A cable conduit ends at a robot's elbow, away from any face that could hold it, and this bracket carries its end fitting. Zero lies midway between two M6 threads, 26 mm apart in x, on a cast pad 56 x 24 mm. The fitting's centre is at (84, −32) mm. Its base measures 60 x 82 mm, with the long side turned 5° clockwise from x, and has two M6 clearance holes 66 mm apart along that side.

The cables pass through the fitting's middle, 40 mm wide, and on behind the bracket, where no spanner reaches. The conduit may pull with 150 N in any direction, 40 mm above the bracket, as the elbow swings. Spray reaches it. One per robot makes 300 a year.

Offset and pull settle the thickness. The fitting's centre is 71 mm beyond the nearer screw and the pull acts 40 mm up, so the lever is √(71² + 40²) = 82 mm and 150 N gives up to 12 N·m. Across the roughly 61 mm of plate left beside that screw's hole, 4.76 mm of S235 sees about 53 MPa. A flat plate is therefore enough, without a fold.

It is laser-cut, about 192 x 108 mm, with every corner rounded, and powder-coated.

A 46 mm hole lets the cables through with room round the fitting's 40 mm bore. On each side of it an 8.7 mm hole takes an M6 clinch nut, so the fitting is screwed on from outside with nothing to hold behind. Two 6.6 mm holes fix the plate to its pad. The plate reaches past the fitting's base on all sides, so the base lies fully on metal.

CAD program (CadQuery, mm):

```python
"""Elbow plate. The brief's zero, midway between the pad's two threads, is at (0, 348) here; the face on the pad is z = 0."""

import cadquery as cq

CLEARANCE = 6.6
CLINCH_NUT = 8.7  # hole
PLATE = 4.76
CONDUIT = 46
FITTING = (84, 316, 0)
CLAMP_HOLES = [(0, -33), (0, 33)]
ELBOW_PLATE_BOLTS = [(13, 348), (-13, 348)]

# a third number rounds that corner
shape = [(-76, 360, 12), (-24, 300, 15), (70, 280, 30), (130, 280, 15), (130, 345, 15), (56, 390, 10), (24, 360, 10)]

piece = cq.Workplane("XY").polyline([(x, y) for x, y, _ in shape]).close().extrude(PLATE)
for x, y, radius in shape:
    corner = cq.selectors.NearestToPointSelector((x, y, PLATE / 2))
    piece = piece.edges("|Z").edges(corner).fillet(radius)

# Clearance holes for the screws into the pad
screws = cq.Workplane("XY").pushPoints(ELBOW_PLATE_BOLTS).circle(CLEARANCE / 2).extrude(PLATE)

# The conduit's hole, and holes for clinch nuts, where the sheet is too thin to tap
conduit = cq.Workplane("XY", origin=FITTING).circle(CONDUIT / 2).extrude(PLATE)
nuts = (
    cq.Workplane("XY", origin=FITTING)
    .transformed(rotate=(0, 0, 85))
    .pushPoints(CLAMP_HOLES)
    .circle(CLINCH_NUT / 2)
    .extrude(PLATE)
)

result = piece.cut(screws).cut(conduit).cut(nuts)
```
